Ten times a year we need the inner layer of a waist belt for a walking brace. The wearer leans against it at every step.

It is sewn to the belt's padding, which is 72 mm high and stands 343 mm apart at the sides. Measure from the belt's top edge and from the middle of its back. The belt's two fixing screws sit in 17 mm holes of that padding, 36 mm down and about 214 mm round to each side. Their heads end about 1 mm below its surface and must not be felt. A lumbar pad is sewn to your layer at the back. The front ends of the belt have to stay thin, for the buckle.

The wearer is 330 mm across over clothes. The quilting is sewn upright, and its thread must not rub.

The lining has to hide two screws without using up the 13 mm that is left for it. Foam 4 mm thick does that: it leaves 335 mm between the sides for a body of 330 mm. It is cut flat and takes its curve when it is sewn in.

The strip is about 590 mm long. It goes round the back and both sides, over the screws, and ends 50 mm past the front corners, so the buckle's ends stay thin. Its lower edge is flush with the belt's. The upper edge stops 16 mm lower than the belt's, which makes the strip 56 mm high and still covers the screw holes.

Six upright slits, 3 mm wide, lie 45, 95 and 195 mm either side of the strip's middle. The quilting thread draws down into them and stays off the wearer. Each stops 4 mm short of both edges, so the strip holds together while it is handled. The screws set the place of the outer slits. The belt's front corners differ, so the strip's middle lies 3.5 mm to the left of the back's middle. At 205 mm the outer slit on the wearer's left would run across the screw hole and bare about 1 mm of the head's rim. At 195 mm there are 5 mm of whole foam between that slit and the hole, and 12 mm on the right. Check by hand that neither head can be felt.

CAD program (CadQuery, mm):

```python
"""Waist lining. z = 0 is the belt's top edge. The middle of its back, on the padding's face, is at x = 0, y = 233; the wearer's left is at +x."""

import math
import cadquery as cq

HIP_X = 211
LEFT, RIGHT = 1, -1
SIDES = (LEFT, RIGHT)
SHEET = 2
PLATE_X = -31.5
WAIST_T = 6
WAIST_H = 72
WEB_T = 1
WAIST_X = HIP_X + PLATE_X - SHEET / 2 - WEB_T - WAIST_T / 2
WAIST = [(30, -10, 0), (-WAIST_X, 96, 40), (-WAIST_X, 165, 55), (-55, 236, 130), (55, 236, 130), (WAIST_X, 165, 55), (WAIST_X, 92, 40), (28, -34, 0)]
LINING_T, LINING_TOP = 4, -16  # the belts' screws clamp the skin only: their heads lie in holes of the padding, under a second layer
QUILTING, SEAM_W, SEAM_END = (45, 95, 195), 3, 4  # the lining's upright seams, along it from its middle: slits that the thread draws down, clear of the screws' holes


def runs(sketch, corners):
    """Draws straights and bends through corners (u, v, radius), on from the sketch's last point."""
    points = [cq.Vector(c[0], c[1]) for c in corners]
    for k in range(1, len(points) - 1):
        p, r = points[k], corners[k][2]
        before, after = (p - points[k - 1]).normalized(), (points[k + 1] - p).normalized()
        angle = before.getAngle(after)
        reach = r * math.tan(angle / 2)
        start, end = p - before * reach, p + after * reach
        middle = p + (after - before).normalized() * (r * (1 / math.cos(angle / 2) - 1))
        sketch = sketch.lineTo(start.x, start.y).threePointArc((middle.x, middle.y), (end.x, end.y))
    return sketch.lineTo(*corners[-1][:2])


def beside(path, gap):
    """The path that runs parallel to another, gap to its left."""
    points, out = [cq.Vector(c[0], c[1]) for c in path], []
    for k, p in enumerate(points):
        before = (p - points[k - 1]).normalized() if k else (points[1] - p).normalized()
        after = (points[k + 1] - p).normalized() if k < len(points) - 1 else before
        along = (before + after) * (gap / (1 + before.dot(after)))
        out.append((p.x - along.y, p.y + along.x, path[k][2] and path[k][2] - math.copysign(1, before.cross(after).z) * gap))
    return out


def toward(a, b, length):
    """The end of a path, length from corner a toward corner b."""
    f = length / math.dist(a[:2], b[:2])
    return a[0] + (b[0] - a[0]) * f, a[1] + (b[1] - a[1]) * f, 0


inner = beside(WAIST, -(WAIST_T + LINING_T) / 2)
lining = [toward(inner[1], inner[0], 50), *inner[1:-1], toward(inner[-2], inner[-1], 50)]

# the sheet, between its two faces
face, back = beside(lining, LINING_T / 2), beside(lining, -LINING_T / 2)[::-1]
outline = runs(cq.Workplane("XY", origin=(0, 0, -WAIST_H)).moveTo(*face[0][:2]), face)
outline = runs(outline.lineTo(*back[0][:2]), back)
result = outline.close().extrude(WAIST_H + LINING_TOP)

# the seams' slits
path = runs(cq.Workplane("XY").moveTo(*lining[0][:2]), lining).wire().val()
for s in QUILTING:
    for k in SIDES:
        at = 0.5 + k * s / path.Length()
        p, way = path.positionAt(at), path.tangentAt(at)
        plane = cq.Plane(origin=(p.x, p.y, (LINING_TOP - WAIST_H) / 2), xDir=(way.x, way.y, 0), normal=(0, 0, 1))
        result = result.cut(cq.Workplane(plane).box(SEAM_W, 2 * LINING_T, WAIST_H + LINING_TOP - 2 * SEAM_END))
```
